Hub of a robot vacuum's side brush, which sweeps dirt inward from walls. Heights are above the floor, on the spindle's axis.

- Spindle end: hexagon 5 across flats, from 12.4 down to 9.4, with a 1.7 pilot for a 2.2 screw. Above 12.4 it is round, Ø6.9.
- A 1 mm washer, Ø14, lies on the hub at 12.4.
- Cup in the robot's underside: Ø24, its mouth at 10.
- Bristles: two nylon tufts, Ø2.6 x 59. They must sweep to a radius of at least 70 and press on the floor.
- Turns at 150 rpm with 0.03 N m; up to 0.1 N m in a jam.
- Passes over edges 5 mm high without harm and without lifting the robot.
- The owner changes it with a screwdriver.
- 200,000 a year.

An edge 5 mm high hits whatever carries the bristles, so the carrier must yield. The hub is TPU, injection moulded over the two tufts, which lie in the tool and are gripped over their last 12 mm.

Two soft arms reach 26 mm from the axis and taper to 4.8 in width. They droop 10°, so straight tufts would end below the floor. The floor bends the tips up by about 4.1 mm, which keeps them pressed down. In plan the tips sweep a radius of about 73.

The body is 22 mm across, 1 mm clear of the cup all round. Its underside is at 5.5, just above a 5 mm edge. The arms have to clear the edge too, for at the body's rim they can hardly bend. Round arms, set 0.5 lower, would hang to 4.4 there. Beside the cup they would be about 5.5 high, and a 5 mm edge leaves only 5 below the robot's underside at 10. Such an edge could jam under the roots of the arms and lift the robot by up to 0.6 mm, less what the TPU gives. The arms are therefore flattened to 4.2 over their whole length, which leaves 0.8 above and below the tufts. With their droop they take up 4.3 of the 5. Their underside is at 5.5 at the body's rim and comes down to 5.0 at 14 mm from the axis. Beyond that they have room to bend, and the edge lifts their ends by about 2 mm.

A hexagonal socket 3 deep takes the torque. Spread over half of each flat, 0.03 N m presses with about 1.6 MPa. A jam at 0.1 N m presses with 5.3, which has to be tested. The screw's head sits in a 2.2 mm recess. A ring-shaped groove from the top keeps the walls from being too thick.

CAD program (CadQuery, mm):

```python
"""Brush hub. Hub with two soft arms that give way to a sill, moulded over the tufts."""

from math import radians, sqrt, tan
import cadquery as cq

SMALL_PASS = 2.5
BRUSH_DROOP = 10
BRUSH_ARM = 26
ARM_HIGH = 4.2  # passes between a 5 mm edge and the robot's underside
HUB_Z = 5.5
HUB_TOP = 12.4
HUB_R = 11
HUB_FLATS = 5
TUFT_Z = 9.6


def lean(height, draft):
    return height * tan(radians(draft))


def turned(profile):
    """A profile of (radius, height) corners, revolved about the upright axis."""
    return cq.Workplane("XZ").polyline(profile).close().revolve(360, (0, 0, 0), (0, 1, 0))


# A tapered arm, flattened above and below; it lies along z, and x becomes its height
arm = (
    turned([(0, 6), (2.4 + lean(BRUSH_ARM - 6, 1.2), 6), (2.4, BRUSH_ARM), (0, BRUSH_ARM)])
    .intersect(
        cq.Workplane("XY", origin=(0, 0, 5))
        .box(ARM_HIGH, 8, BRUSH_ARM - 4, centered=(True, True, False))
    )
    .faces(">Z").workplane(origin=(0, 0, BRUSH_ARM)).hole(2.6, 12)
    .rotate((0, 0, 0), (0, 1, 0), 90 + BRUSH_DROOP)
    .translate((0, 0, TUFT_Z))
)

hub = turned([(0, HUB_Z), (HUB_R - 3, HUB_Z), (HUB_R, TUFT_Z - 1), (HUB_R - 0.5, HUB_TOP), (0, HUB_TOP)])
groove = turned([(4.6, HUB_TOP), (HUB_R - 2.3, HUB_TOP), (HUB_R - 2.5, TUFT_Z - 1), (HUB_R - 3.8, HUB_Z + 1.8), (4.8, HUB_Z + 1.8)])
hexagon = (
    cq.Workplane("XY", origin=(0, 0, HUB_TOP - 3))
    .transformed(rotate=(0, 0, 30))
    .polygon(6, 2 * (HUB_FLATS + 0.1) / sqrt(3))
    .extrude(3)
)
bottom = cq.Workplane("XY", origin=(0, 0, HUB_Z))

result = (
    hub
    .union(arm)
    .union(arm.rotate((0, 0, 0), (0, 0, 1), 180))
    .cut(groove)
    .cut(hexagon)
    .cut(bottom.circle(4.8 / 2).extrude(2.2))
    .cut(bottom.circle(SMALL_PASS / 2).extrude(HUB_TOP - HUB_Z))
)
```
